The outer ring of a gear unit's output bearing carries 1,290 N crosswise and the 129 N m of tilt that it causes, up to 560 N on one roller, into the customer's housing. With heights from the output face, it holds 44 crossed rollers, 5 mm thick, on an 86 mm circle at 12.1, round an inner ring of 85 mm; they are fed in one by one at 225°, after which a 7.99 mm plug with an O-ring 8.4 mm across closes the way in, held by a 3 mm pin parallel to the axis at radius 50 that starts at 6.5. A 94 mm lip seal, 5 mm wide, sits at 2.3 to 7.3, a gear housing with a 110 mm skirt and a 1.5 mm O-ring of 91 mm bore lands at 18, and on a 102 mm circle twelve M4 bolts pass from 0° and four M2.5 x 12 screws reach 6.2 mm in from 15°; we build 1,500 a year.

One whole ring keeps the preload out of the customer's hands, since it isn't split along the track. The price is a radial 8 mm hole. A roller measures 6.6 mm corner to corner, so it passes. At 225° the hole lies midway between two bolts, and its mouth opens to about 8.6 mm so the plug's O-ring isn't cut.

The rollers need a hard track, while holes and threads want soft steel. So the ring is turned from 100Cr6 tube, drilled, reamed and tapped, then induction hardened at the track only. Track, fits and both faces are ground afterwards.

The 90° track leaves 2.2 mm of steel between its relief and the bolt holes. The outside is 109.98 mm, to slip into the skirt. A lip 1 mm high keeps the O-ring in place, and the pin's hole is reamed 0.03 mm tight.

The model, in FreeCAD:

```python
"""Main outer ring."""

import FreeCAD as App
import Part
from FreeCAD import Vector
from math import cos, radians, sin, sqrt, tan

EDGE = 0.3  # broken edges
LEAD_IN = 0.5  # pilots and seats
SLIP = 0.02  # comes off a pilot
DOWEL_PRESS = 0.03  # comes off a reamed hole
PRELOAD = 0.01  # across a roller; it is set by the rollers' grade
JOINT_Z = 18  # where the gear housing lies on this ring
BOLT_CIRCLE, BOLTS, BOLT_HOLE = 102, 12, 4.5
FLANGE_SCREWS, FLANGE_SCREW_ANGLE = 4, 15
FLANGE_SCREW = 2.5
FLANGE_THREAD_DEPTH, FLANGE_DRILL_DEPTH = 7, 8.5
O_RING_BORE = 91
GLAND_LIP = 1
PILOT_D, PILOT_Z = 110, 2
RECESS_R = 0.8  # at the foot of the seal's seat
ROLLER_CIRCLE, ROLLER_Z = 86, 12.1
ROLLER_D = 5
OUTER_LAND_D = 87
TRACK_DEPTH = (ROLLER_D - PRELOAD) / sqrt(2)
RELIEF_WIDTH = 0.8  # for the wheel at the bottom of each track
PLUG_D = 8
PLUG_ANGLE = 225
PLUG_LEAD_IN, PLUG_LEAD_ANGLE = 1, 20  # the loading hole's mouth, for the O-ring (ISO 3601-2)
DOWEL_D = 3
PLUG_PIN_R = 50
PLUG_PIN_Z = 6.5
DOWEL_DRILL, REAMER_ROOM = 2.8, 0.7
SEAL_D = 94
SEAL_SEAT_Z = 7.3
PITCH = {2.5: 0.45, 3: 0.5, 4: 0.7}
DRILL_POINT = 140
THREAD_MOUTH = 0.2  # a tapped hole's countersink is so much wider than its thread


def turned(*corners):
    """A turned piece, from (diameter, z) corners."""
    points = [Vector(d / 2, 0, z) for d, z in corners]
    profile = Part.Face(Part.makePolygon(points + points[:1]))
    return profile.revolve(Vector(0, 0, 0), Vector(0, 0, 1), 360)


def rims(piece, *corners):
    """The circular edges round the axis at these (diameter, z) corners."""
    circles = [e for e in piece.Edges if isinstance(e.Curve, Part.Circle)]
    return [e for e in circles
            if any(abs(2 * e.Curve.Radius - d) < 1e-3 and (e.Curve.Center - Vector(0, 0, z)).Length < 1e-3 for d, z in corners)]


def polar(radius, angle, z=0):
    return Vector(radius * cos(radians(angle)), radius * sin(radians(angle)), z)


def blind_hole(d, depth, drill, drill_depth):
    """A tapped or reamed hole from z = 0 down, with its countersink and the drilled hole beyond it."""
    point = drill / 2 / tan(radians(DRILL_POINT / 2))
    return turned((0, 0), (d + THREAD_MOUTH, 0), (d, -THREAD_MOUTH / 2), (d, -depth), (drill, -depth),
                  (drill, -drill_depth), (0, -drill_depth - point))


def tapped_hole(d, depth, drill_depth):
    return blind_hole(d, depth, d - PITCH[d], drill_depth)


def dowel_hole(d, depth):
    return blind_hole(d, depth, DOWEL_DRILL, depth + REAMER_ROOM)


def track(land_d):
    """Corners of a 90 degree roller track with its relief, from the output side."""
    way = 1 if land_d > ROLLER_CIRCLE else -1
    mouth = TRACK_DEPTH - abs(land_d - ROLLER_CIRCLE) / 2
    bottom = round(ROLLER_CIRCLE + way * 2 * TRACK_DEPTH, 1)
    neck = ROLLER_CIRCLE + way * (2 * TRACK_DEPTH - RELIEF_WIDTH)
    side = [(land_d, mouth), (neck, RELIEF_WIDTH / 2), (bottom, RELIEF_WIDTH / 2)]
    return [(d, ROLLER_Z - z) for d, z in side] + [(d, ROLLER_Z + z) for d, z in reversed(side)]


pilot, lip_z = PILOT_D - SLIP, JOINT_Z + GLAND_LIP
thread = tapped_hole(FLANGE_SCREW, FLANGE_THREAD_DEPTH, FLANGE_DRILL_DEPTH)
pin_hole = dowel_hole(DOWEL_D - DOWEL_PRESS, JOINT_Z - PLUG_PIN_Z)
loading = polar(1, PLUG_ANGLE)

ring = turned(
    (O_RING_BORE, lip_z), (O_RING_BORE, JOINT_Z), (pilot, JOINT_Z), (pilot, PILOT_Z), (SEAL_D, PILOT_Z), (SEAL_D, SEAL_SEAT_Z),
    (OUTER_LAND_D, SEAL_SEAT_Z), *track(OUTER_LAND_D), (OUTER_LAND_D, lip_z))
ring = ring.makeChamfer(LEAD_IN, rims(ring, (pilot, JOINT_Z), (pilot, PILOT_Z), (SEAL_D, PILOT_Z)))
ring = ring.makeChamfer(EDGE, rims(ring, (O_RING_BORE, lip_z), (OUTER_LAND_D, lip_z)))
ring = ring.makeFillet(RECESS_R, rims(ring, (SEAL_D, SEAL_SEAT_Z)))

for i in range(BOLTS):
    ring = ring.cut(Part.makeCylinder(BOLT_HOLE / 2, lip_z, polar(BOLT_CIRCLE / 2, i * 360 / BOLTS)))
for i in range(FLANGE_SCREWS):
    angle = FLANGE_SCREW_ANGLE + i * 360 / FLANGE_SCREWS
    ring = ring.cut(thread.translated(polar(BOLT_CIRCLE / 2, angle, JOINT_Z)))
ring = ring.cut(pin_hole.translated(polar(PLUG_PIN_R, PLUG_ANGLE, JOINT_Z)))

ring = ring.cut(Part.makeCylinder(PLUG_D / 2, PILOT_D / 2, Vector(0, 0, ROLLER_Z), loading))
ring = ring.cut(Part.makeCone(PLUG_D / 2, PLUG_D / 2 + PLUG_LEAD_IN * tan(radians(PLUG_LEAD_ANGLE)), PLUG_LEAD_IN,
                              polar(PILOT_D / 2 - PLUG_LEAD_IN, PLUG_ANGLE, ROLLER_Z), loading))

result = ring
Part.show(result)
```
